- Holds one edge of a rubber check flap, 1.5 mm thick and 72 mm wide, on its seat in a pool cleaner. The rest of the flap must bend freely.
- Datum: the middle one of three screws, which stand in line at -24, 0 and +24 mm. They are 3.5 mm thread-forming screws with heads 6.7 mm across.
- Round each screw a plastic spigot, 6 mm across, passes through the flap and ends 1.3 mm above the seat.
- On one side of the screws the port's edge lies 7.6 mm away and must stay clear. On the other a wall stands at 6.8 mm.
- The water pulls on the flap with about 3 N.
- Always wet, with chlorine.
- 80,000 a year are needed.

Three screws alone would pucker the rubber between them, so a stiff bar spreads their force. It is 62 mm long, 8.4 wide and 2.8 thick, which leaves 3.4 mm to the port's edge and 2.6 mm to the wall.

Its flat face lands on the three spigots. The rubber under it is then pressed from 1.5 to 1.3 mm, about 13%, however hard the screws are driven. The holes are 3.9 mm, clear of the threads, and the heads still bear well round them.

Polypropylene is enough for 3 N and doesn't corrode. The bar is injection moulded with a flat parting at the face that bears on the flap. Corners of 3 mm radius and a little draft let it drop out of the mould. It is symmetrical end to end, so it needs no orienting along its length.

The part in CadQuery (millimetres):

```python
"""Flap clamp."""

import cadquery as cq

DRAFT = 1
PORT_W = 64
CHIMNEY_SCREWS = (-24, 0, 24)
CLAMP_T = 2.8

outline = cq.Sketch().rect(PORT_W - 2, 8.4).vertices().fillet(3)

clamp = (
    cq.Workplane("XY")
    .placeSketch(outline)
    .extrude(CLAMP_T, taper=DRAFT)
    .faces(">Z")
    .workplane(origin=(0, 0, CLAMP_T))
    .pushPoints([(x, 0) for x in CHIMNEY_SCREWS])
    .hole(3.9)
)

result = clamp
```
